The shaft of a 3,000 rpm servo motor also drives the first stage of a planetary reducer. Zero is the rear face of the front bearing, plus toward the gears.

- Front bearing 17×35×10: 0 to 10; it locates the shaft.
- Lip seal for 17 mm: 12 to 17.
- Three planets, 36 teeth, module 0.8, on a 43.2 mm circle: 26.9 to 36.9, inside a 90-tooth ring. The next part starts at 38.
- Brake disc, bore 24.1 mm with flats 21.1 mm apart: −12 to −3.5.
- Magnet rotor, bore 20 mm, 32 mm long: −47 to −15, bonded.
- Rear bearing 12×28×8: −63 to −55, free to float.
- Magnet carrier: its face sits at −64.5, with a stem of 4.96 mm, 7 mm long.

Peak torque is 6 N m; the brake holds 2.5 N m. Grease ahead of the seal, dry behind. 400 a year.

Cutting the sun gear on the shaft saves a joint that could slip or run out. An 18-tooth sun fits the planets and is 16 mm over its tips, so the 17 mm bearing and seal slide on over it.

I turn the shaft from 16MnCr5, hob the teeth, harden it and grind the seats. A 12 mm neck behind the teeth lies below their 12.4 mm root and lets the hob run out. Its stress is only 16 × 6,000 / (π × 12³) = 18 MPa. Each tooth mesh carries 6 / 0.0072 / 3 = 278 N.

The largest diameter is a 24 mm collar between rotor and bearing. It stops the rotor, and two milled flats 21 mm apart drive the brake disc. The diameters fall away toward the rear, so disc, rotor and rear bearing go on in turn. A 20 mm shoulder touches only the front bearing's inner ring, and a circlip groove locks its other side. The rear end is bored 5 mm for the magnet carrier's stem.

The model, in CadQuery:

```python
"""Motor shaft. The first sun is cut on its end, and two flats on its collar drive the brake's disc.

z = 0 is the shaft's rear end, which is -64.5 in the brief; the front bearing's rear face is at z = 64.5.
A size that ends in _AT counts from a plane 102 mm behind that face.
"""

import math
import cadquery as cq

LEAD = 0.5  # lead-in chamfer of bores and spigots
EDGE = 0.3  # lead-in chamfer of small holes and pins, and broken edges
SLIP = 0.04  # pilots and plain bearings: comes off the shaft
TIGHT = 0.01  # bearing seats, k5
CLIP = {12: (11.5, 1.1, 1, 1.8), 17: (16.2, 1.1, 1, 2.3), 20: (19, 1.3, 1.2, 2.6), 28: (26.6, 1.6, 1.5, 3.2),
        32: (33.7, 1.3, 1.2, 3.2), 35: (37, 1.6, 1.5, 3.4)}
REAR_BEARING = (12, 28, 8)  # 6001
FRONT_BEARING = (17, 35, 10)  # 6003
COVER_AT, COVER_L = 23, 22
HOUSING_AT = COVER_AT + COVER_L
HOUSING_L = 52
SHIELD_AT = HOUSING_AT + HOUSING_L
SHIELD_L = 20
STACK_L = 32
STACK_AT = 55
ROTOR_BORE = 20
REAR_BEARING_AT = 39
FRONT_BEARING_AT = 102
MAGNET_AT = 32
HOLDER_L = 5.5
STEM_D = 5
STEM_L = 7
SHAFT_AT = MAGNET_AT + HOLDER_L
SHAFT_STEP_D, COLLAR_D, COLLAR_AF, SHOULDER_D, NECK_D, NECK_AT = 16, 24, 21, 20, 12, 118
SHIELD_HUB_AT = 99
ARM_AT = SHIELD_AT + SHIELD_L
ARM_WEB = 11
SUN_TEETH = 18
BACKLASH = 0.05
MODULE_1 = 0.8
RING_AT = ARM_AT + ARM_WEB
RING_W = 12


def groove(d, floor_d, z, width):
    """The four corners of a groove that starts at z; a negative width runs toward -z."""
    return [(d, z), (floor_d, z), (floor_d, z + width), (d, z + width)]


def clip_groove(size, d, z, way=1):
    return groove(d, CLIP[size][0], z, way * CLIP[size][1])


def tip_d(module, teeth):
    return module * (teeth + 2)


SHAFT_REAR_D, SHAFT_FRONT_D, ROTOR_SEAT_D = REAR_BEARING[0] + TIGHT, FRONT_BEARING[0] + TIGHT, ROTOR_BORE - SLIP
SHAFT_REAR_Z, SHAFT_STACK_Z, SHAFT_FRONT_Z = REAR_BEARING_AT + REAR_BEARING[2] - SHAFT_AT, STACK_AT - SHAFT_AT, FRONT_BEARING_AT - SHAFT_AT
SHAFT_NECK_Z, SHAFT_TEETH_Z, SHAFT_L = NECK_AT - SHAFT_AT, RING_AT - SHAFT_AT, RING_AT + RING_W - LEAD - SHAFT_AT
COLLAR_Z, COLLAR_END_Z = SHAFT_STACK_Z + STACK_L, SHIELD_HUB_AT - SHAFT_AT
MOTOR_SHAFT = [(STEM_D, 0, EDGE), (SHAFT_REAR_D, 0, LEAD), (SHAFT_REAR_D, SHAFT_REAR_Z), (SHAFT_STEP_D, SHAFT_REAR_Z, EDGE), (SHAFT_STEP_D, SHAFT_STACK_Z - 1),
               (ROTOR_SEAT_D, SHAFT_STACK_Z - 1, LEAD), (ROTOR_SEAT_D, COLLAR_Z), (COLLAR_D, COLLAR_Z, LEAD), (COLLAR_D, COLLAR_END_Z, EDGE),
               (SHOULDER_D, COLLAR_END_Z), (SHOULDER_D, SHAFT_FRONT_Z, EDGE), (SHAFT_FRONT_D, SHAFT_FRONT_Z),
               *clip_groove(17, SHAFT_FRONT_D, SHAFT_FRONT_Z + FRONT_BEARING[2]),
               (SHAFT_FRONT_D, SHAFT_NECK_Z, LEAD), (NECK_D, SHAFT_NECK_Z), (NECK_D, SHAFT_TEETH_Z), (tip_d(MODULE_1, SUN_TEETH), SHAFT_TEETH_Z),
               (tip_d(MODULE_1, SUN_TEETH), SHAFT_L, EDGE), (0, SHAFT_L), (0, STEM_L + 2), (STEM_D, STEM_L + 2)]


def chamfered(corners):
    """A half section's corners as (radius, z), with their chamfers cut."""
    points, out = [cq.Vector(c[0] / 2, c[1], 0) for c in corners], []
    for k, (corner, here) in enumerate(zip(corners, points)):
        edge = corner[2] if len(corner) > 2 else 0
        near = (points[k - 1], points[(k + 1) % len(points)])
        out += [here + (other - here).normalized() * edge for other in near] if edge else [here]
    return [(p.x, p.y) for p in out]


def flank(module, teeth, inner_r, outer_r, thinning, count=3):
    """Points of a 20 degree involute flank, as (radius, angle from the tooth's middle)."""
    pressure = math.radians(20)
    base_r = module * teeth / 2 * math.cos(pressure)
    half = (math.pi / 2 - thinning / module) / teeth + math.tan(pressure) - pressure
    low, high = (math.sqrt(max(r * r / base_r**2 - 1, 0)) for r in (inner_r, outer_r))
    rolls = [math.sqrt(low**2 + (high**2 - low**2) * k / (count - 1)) for k in range(count)]
    return [(base_r * math.hypot(1, t), half - t + math.atan(t)) for t in rolls]


def polar(r, angle):
    return (r * math.cos(angle), r * math.sin(angle))


def tooth_gaps(module, teeth, z, length):
    """What the hob takes from a blank. The gear has a tooth on +x."""
    inner_r, outer_r = (module * (teeth / 2 + h) for h in (-1.25, 1))
    side = flank(module, teeth, inner_r, outer_r, BACKLASH)
    root = side[0][1]
    step = 2 * math.pi / teeth
    gaps = (
        cq.Workplane("XY", origin=(0, 0, z))
        .circle(tip_d(module, teeth) / 2 + 1)
        .moveTo(*polar(inner_r, -root))
    )
    for k in range(teeth):
        mid = k * step
        up, down = [polar(r, mid - a) for r, a in side], [polar(r, mid + a) for r, a in reversed(side)]
        gaps = (
            gaps.lineTo(*up[0])
            .threePointArc(up[1], up[2])
            .threePointArc(polar(outer_r, mid), down[0])
            .threePointArc(down[1], down[2])
            .lineTo(*polar(inner_r, mid + root))
            .threePointArc(polar(inner_r, mid + step / 2), polar(inner_r, mid + step - root))
        )
    return gaps.close().extrude(length)


shaft = cq.Workplane("XZ").polyline(chamfered(MOTOR_SHAFT)).close().revolve(360, (0, 0, 0), (0, 1, 0))
shaft = shaft.cut(tooth_gaps(MODULE_1, SUN_TEETH, SHAFT_TEETH_Z, SHAFT_L - SHAFT_TEETH_Z))
flats = (
    cq.Workplane("XY", origin=(0, 0, COLLAR_Z))
    .pushPoints([(way * COLLAR_AF, 0) for way in (1, -1)])
    .box(COLLAR_AF, COLLAR_D, COLLAR_END_Z - COLLAR_Z, centered=(True, True, False))
)

result = shaft.cut(flats)
```
